- Task: lead air from a filter's outlet to the blower of a floor robot.
- Datum: blower axis, at the height of the screw bosses; x right, y forward, z up.
- Blower inlet: 28 mm hole facing up at z −1.8, with a ring of 2.5 mm foam round it.
- Filter outlet: port 90 × 8 mm in an upright wall at y −88, centred on x 46, from z 3.5 to 11.5, framed by foam 2.5 mm thick and 3 mm wide.
- Two bosses for 2.2 mm screws, at (−9, −78) and (81, −55).
- Room: up to z 15.1, where a cross of ribs under the robot's top shell, 14 mm each way, ends over the blower axis; another duct stands at x −27.
- Suction 1 kPa; filtered air at room temperature.
- 60,000 a year.

The two openings face different ways, one sideways and one down, and a closed duct between them could not leave a simple mould. So the piece is an open ABS tray, 13.5 mm high, and a flat lid welded on later makes it a duct. The floor is 1.6 mm thick; the walls are 1.8 mm at the floor and, with their draft, 1.5 mm at the rim.

In plan it is a triangle. It starts 96.4 mm wide at the filter, where its edge stops about 1.5 mm from the wall and squeezes the foam there. It narrows to a radius of 21 mm round the blower, 6 mm clear of the other duct. The inside is 11.9 mm deep, so its mouth has over 1,000 mm² against the port's 720 and the blower hole's 616. 

The floor has a 28 mm hole over the blower, and its height presses that foam to 1.8 mm. Both screws are at the filter's end, so it is the cross under the top shell that holds the blower's end down on the foam. Inside corners are rounded by 0.9 mm. Two flat lugs, 6 mm wide, reach the bosses.

The part in CadQuery (millimetres):

```python
"""Inlet duct. The origin is on the floor at the robot's middle; the brief's datum lies at (-46, 24, 47.5)."""

import math
import cadquery as cq

DRAFT = 0.6
THIN = 1.8
THIN_COVE = 0.9
SMALL = 2.2
CLEAR = {SMALL: 2.5}
BULKHEAD = (-66.2, -64)
AIR_PORT = (45, 51, 59)
BLOWER = (-46, 24)
DUCT_Z = 47.5
DUCT_TOP = 61
INLET_EARS = [(-55, -54), (35, -31)]


def polar(r, angle, at=(0, 0)):
    return at[0] + r * math.cos(math.radians(angle)), at[1] + r * math.sin(math.radians(angle))


def heading(a, b):
    return math.degrees(math.atan2(b[1] - a[1], b[0] - a[0]))


def inlet_plan(plane, t, inset=0):
    """The duct's outline for wall depth t, with every side moved inwards by the inset."""
    half, y = AIR_PORT[0] + 3.2 - t, BULKHEAD[1] + 1.5 - 3 * t
    corner = half, -56 - 0.5 * t
    tangent = heading(BLOWER, corner) + math.degrees(math.acos((21 - t) / math.dist(BLOWER, corner)))
    end = polar(21 - t, 192, BLOWER)
    slope = (-56 - end[1]) / (-half - end[0])

    r, x = 21 - t - inset, half - inset
    nx, ny = polar(1, tangent)
    right = BLOWER[1] + (r - (x - BLOWER[0]) * nx) / ny
    end = polar(r, 192, BLOWER)
    left = end[1] + (-x - end[0]) * slope
    return (
        plane.moveTo(x, y + inset)
        .lineTo(x, right)
        .lineTo(*polar(r, tangent, BLOWER))
        .threePointArc(polar(r, 120, BLOWER), end)
        .lineTo(-x, left)
        .lineTo(-x, y + inset)
        .close()
    )


def prism(t, z0, z1, slope=DRAFT):
    """The outline raised from z0 to z1, narrowing on the way by the draft; a negative one widens it."""
    base = inlet_plan(cq.Workplane("XY", origin=(0, 0, z0)), t)
    inset = (z1 - z0) * math.tan(math.radians(slope))
    return inlet_plan(base.workplane(offset=z1 - z0), t, inset).loft(ruled=True)


screws = INLET_EARS
root = (6, -9)
floor = DUCT_Z + 1.6

tray = prism(0, DUCT_Z, DUCT_TOP).cut(prism(THIN, floor, DUCT_TOP, -DRAFT))

# The cove runs round the floor, except along the open end
tray = tray.edges(cq.selectors.BoxSelector((-70, -62, floor - 0.1), (60, 50, floor + 0.1))).fillet(THIN_COVE)

for (x, y), r in zip(screws, root):
    ear = cq.Workplane("XY", origin=(x + r / 2, y, DUCT_Z)).slot2D(abs(r) + 6, 6).extrude(1.6)
    tray = tray.union(ear)

opening = cq.Workplane("XY", origin=(0, 0, DUCT_Z)).center(*BLOWER).circle(14).extrude(2)
holes = cq.Workplane("XY", origin=(0, 0, DUCT_Z)).pushPoints(screws).circle(CLEAR[SMALL] / 2).extrude(2)

result = tray.cut(opening).cut(holes)
```
